- Ties two ball runner blocks into one carriage inside a hollow beam, and takes the blow at the end of travel.
- Datum: the blocks' top face and the carriage's middle.
- Blocks: 34 wide, centred 31.5 fore and aft, each with M4 threads 5 deep on a 26 square. They must stand in line with each other. Their grease ports lie 4 fore and aft of the middle.
- Above: a pillar 20 × 64, its foot at height 9. It brings four M5 screws on 11 × 50, two 4 mm dowels 14 fore and aft, and grease through a 2.5 mm hole in its middle.
- Buffers, 15 diameter, centred at height 9 and 10 either side, must meet it 50.5 from the middle at one end and 53.5 at the other. A pair pushes with 3,900 N.
- Room: 41 wide, from 6 below the datum to 17.5 above.
- Yearly need: 500.

Lining up the two blocks is the main task, so both sit in one milled seat between shoulders 4 mm deep. One shoulder is the reference. The other stands 0.3 mm clear, so the blocks can be pushed home before their screws are tightened.

The plate is 9 thick, as the pillar's height asks. Its ends rise to 16.5, which covers the buffers' full faces and stays 1 mm under the room's limit. At 39 wide it has 1 mm on each side.

The M4 heads are sunk until 4 mm of metal is left under them, so an 8 mm screw enters the block by 4 of its 5 mm. That thin seat, and the M5 threads in 9 mm, are why I take C45 and not aluminium. It is milled from both sides and blackened.

A groove 1.5 deep on top leads the grease from the middle to both ports, so one nipple serves both blocks.

The model, in CadQuery:

```python
"""Saddle. The runner blocks' seat is z = 0."""

import cadquery as cq

CLEAR = {3: 3.4, 4: 4.5, 5: 5.5, 6: 6.6}
COUNTERBORE = {3: 6, 4: 8, 5: 9.5, 6: 11}
DOWEL_D = 4
DOWEL_HOLE = 4.5
REAM_STOCK, REAM_ROOM = 0.2, 0.6
LEAD_IN = 0.5
BLOCK_W = 34
BLOCK_PITCH = 26
BLOCK_Y = 31.5
SADDLE_ENDS, SADDLE_W, SADDLE_T = (-50.5, 53.5), 39, 9  # the buffers meet the +y end 3 further out
SHOULDER_H, SHOULDER_PLAY, BLOCK_SCREW_Z = 4, (0.3, 0.02), 4  # the shoulder at +x lines up the runner blocks
SHOULDERS_X = (-BLOCK_W / 2 - SHOULDER_PLAY[0], BLOCK_W / 2 + SHOULDER_PLAY[1])
BUMPER_Y, BUMPER_H = 32.5, 16.5  # the saddle's raised ends meet the buffers
PILLAR_SCREWS = (11, 50)
PILLAR_DOWELS = [(0, -14), (0, 14)]
GREASE_Y = 4
GREASE_DROP_D = 2.5
GREASE_GROOVE = (3.2, 1.5)
SIDES = (-1, 1)


def four(across, along, middle=0):
    """The corners of a hole pattern."""
    return [(i * across / 2, middle + j * along / 2) for j in SIDES for i in SIDES]


BLOCK_SPOTS = [spot for side in SIDES for spot in four(BLOCK_PITCH, BLOCK_PITCH, side * BLOCK_Y)]
GREASE_SPOTS = [(0, side * GREASE_Y) for side in SIDES]

channel = cq.Workplane("XY", origin=(SHOULDERS_X[0], SADDLE_ENDS[0], -SHOULDER_H)).box(
    SHOULDERS_X[1] - SHOULDERS_X[0], SADDLE_ENDS[1] - SADDLE_ENDS[0], SHOULDER_H, centered=False
)

saddle = (
    cq.Workplane("YZ")
    .polyline([
        (SADDLE_ENDS[0], -SHOULDER_H),
        (SADDLE_ENDS[1], -SHOULDER_H),
        (SADDLE_ENDS[1], BUMPER_H),
        (BUMPER_Y, BUMPER_H),
        (BUMPER_Y, SADDLE_T),
        (-BUMPER_Y, SADDLE_T),
        (-BUMPER_Y, BUMPER_H),
        (SADDLE_ENDS[0], BUMPER_H),
    ])
    .close()
    .extrude(SADDLE_W / 2, both=True)
    .cut(channel)
)

# lead-in on the inner edges of the shoulders
saddle = (
    saddle.faces("<Z")
    .edges("|Y")
    .filter(lambda e: abs(e.Center().x) < SADDLE_W / 2 - LEAD_IN)
    .chamfer(LEAD_IN)
)

saddle = (
    saddle.copyWorkplane(cq.Workplane("XY", origin=(0, 0, BUMPER_H)))
    .pushPoints(BLOCK_SPOTS)
    .cboreHole(CLEAR[4], COUNTERBORE[4], BUMPER_H - BLOCK_SCREW_Z)
)

saddle = (
    saddle.copyWorkplane(cq.Workplane("XY", origin=(0, 0, SADDLE_T)))
    .pushPoints(four(*PILLAR_SCREWS))
    .hole(5)
    .pushPoints(PILLAR_DOWELS)
    .cboreHole(DOWEL_D - REAM_STOCK, DOWEL_D, DOWEL_HOLE, DOWEL_HOLE + REAM_ROOM)
    # shares the grease between the blocks
    .pushPoints([(0, 0)])
    .slot2D(2 * GREASE_Y + GREASE_GROOVE[0], GREASE_GROOVE[0], 90)
    .cutBlind(-GREASE_GROOVE[1])
    .pushPoints(GREASE_SPOTS)
    .hole(GREASE_DROP_D)
)

result = saddle
```
